Two sealed lead batteries of 5.9 kg each ride in the steel electrics box of a tracked mower that has no springs. Their cases vary by about 1 mm either way, and they must neither rattle nor be crushed. One kind of soft packing should serve every place:

- four places in front of the batteries, with a nominal gap of 8.5 mm;
- two above them, under steel tabs 70 × 28 mm, gap 7 mm;
- one at the end of the two, which stand in a row, on a steel tab 68 × 36 mm, gap 7 mm.

It stays in place when a battery is lifted out. The box gets damp and warm. 4,200 pieces a year.

The gaps run from 5 to 9.5 mm, since the tolerances of both cases add up at the end of the row. A pad 10 mm thick is therefore squeezed everywhere, by half at most. That calls for soft foam, so I choose closed-cell EPDM sponge, which doesn't soak up water. Such sheet often varies by 1 mm either way, and a 9 mm pad would leave 0.5 mm of play in the widest gap. Even 10 mm, as drawn, holds too weakly there, as the forces below show. The sheet must therefore be ordered 12 to 13 mm thick, and FOAM_T raised to 12; at 13 mm the squeeze reaches 62%.

Squeezed by a quarter of its thickness, the sponge presses with 30 kPa. On 64 × 18 mm that is about 34 N. In the widest gap a 10 mm pad is squeezed by only a twentieth, and presses with about 7 N. The two in front of a battery then hold its 58 N of weight against the steel behind it with 14 N. That is a quarter of its weight, so any bump above a quarter of g makes it knock against that steel: the 10 mm pad doesn't stop the rattle. At 12 mm the two are squeezed by 21% there and press with 57 N, about what the battery weighs. At the end of the row, where the gap reaches 9 mm, one 12 mm pad presses on both batteries with 34 N, against 14 N at 10 mm. The floor's grip, at a friction of 0.3 under their weight and the pads above, adds about 55 N; together that is three quarters of their 116 N. A hard jolt can still push a battery into the foam for a moment. In the narrowest gap a 13 mm pad presses about six times as hard as at a quarter, with about 200 N. Spread over the pad that is 0.18 N/mm², harmless to a plastic case.

The smallest tabs set the outline: 64 mm fits the 68 mm one, and 18 mm fits the 28 mm one with room for its bend. The corners have a 4 mm radius, so they don't lift when a battery slides past. The pads are cut on a steel-rule die from self-adhesive sheet and stay on the steel when a battery comes out.

The model, in CadQuery:

```python
"""Battery pad."""

import cadquery as cq

FOAM_T = 10

result = cq.Workplane("XY").rect(64, 18).extrude(FOAM_T).edges("|Z").fillet(4)
```
